A servo motor stands upright on a robot's square arm tube and drives a toothed belt inside it; this part holds the motor and lets a fitter set the belt's tension. The tube's top is flat over a width of 120 mm and has four M8 threads, 42 mm to each side of the motor's axis and 63 mm before and behind it. The motor has a 100 mm square flange 10 mm thick, a 95 mm pilot and four M8 screws on a 115 mm circle; its pulley, 56 mm across, hangs through. The belt pulls with up to 600 N along the arm, 44 mm below the tube's top. An M6 jack screw pushes against the pull, 8 mm above the tube, and about 8 mm of travel is wanted. Sixty a year.

Tension comes from sliding the motor along the arm, so the plate has four long holes, 9 mm wide with 8 mm of travel. They lie 63 mm before and behind the axis, outside the motor's flange, and a fitter can loosen the screws with the motor in place.

It is laser-cut from 12 mm S235. The jack screw meets the edge at 8 mm and covers 5 to 11 mm, so a 10 mm plate would not give it a full face. The same 12 mm holds the motor's M8 threads, and no nuts are needed underneath.

The width is 120 mm, the whole flat of the tube. The length of 160 mm leaves 8.5 mm of steel beyond the long holes. The bore is 95.5 mm: it centres the motor closely enough for a belt and lets the pulley through.

The model, in build123d:

```python
"""Motor plate."""

import math
from collections import namedtuple
from functools import cache
from build123d import *

UP = (0, 0, 1)
FRONT = (0, 1, 0)
RIGHT = (1, 0, 0)
HIGH = (Align.CENTER, Align.CENTER, Align.MAX)
CUT = Mode.SUBTRACT


def ring_of(d, count, start=0.0, at=(0, 0)):
    """Points on a bolt circle."""
    turns = [math.radians(start + 360 * k / count) for k in range(count)]
    return [(at[0] + d / 2 * math.cos(t), at[1] + d / 2 * math.sin(t)) for t in turns]


def corners(a, b, at=(0, 0)):
    return [(at[0] + i * a, at[1] + j * b) for i in (-1, 1) for j in (-1, 1)]


CLEAR = {4: 4.5, 5: 5.5, 6: 6.6, 8: 9, 10: 11, 12: 13.5, 16: 17.5, 20: 22}
Servo = namedtuple("Servo", "frame length flange pilot circle screw shaft reach torque sockets")
ELBOW_SERVO = Servo(100, 182, 10, 95, 115, 8, 19, 55, 4.77, (118, 156))
SLIDE_W, SLIDE_L, SLIDE_T, SLIDE_TRAVEL, SLIDE_SCREWS = 120, 160, 12, 8, corners(42, 63)


def facing(points, level, way):
    """Places on a face at that level, their z along its outward normal; the points are given in the other two axes."""
    k = [abs(v) for v in way].index(1)
    return [Location(Plane((*p[:k], level, *p[k:]), x_dir=FRONT if k == 0 else RIGHT, z_dir=way)) for p in points]


def drill(places, d, depth):
    with Locations(*places):
        Cylinder(d / 2, depth, align=HIGH, mode=CUT)


def slot(places, d, length, depth):
    """Long holes along the places' y."""
    for place in places:
        with BuildSketch(Plane(place)) as opening:
            SlotCenterToCenter(length, d, rotation=90)
        extrude(opening.sketch, amount=-depth, mode=CUT)


@cache
def make_motor_plate():
    """Slides on the link to tension the belt."""
    with BuildPart() as plate:
        with BuildSketch():
            RectangleRounded(SLIDE_W, SLIDE_L, 8)
        extrude(amount=SLIDE_T)
        drill([Pos(0, 0, SLIDE_T)], ELBOW_SERVO.pilot + 0.5, SLIDE_T)
        drill(facing(ring_of(ELBOW_SERVO.circle, 4, 45), SLIDE_T, UP), ELBOW_SERVO.screw, SLIDE_T)
        slot(facing(SLIDE_SCREWS, SLIDE_T, UP), CLEAR[8], SLIDE_TRAVEL, SLIDE_T)
    return plate.part


result = make_motor_plate()
```
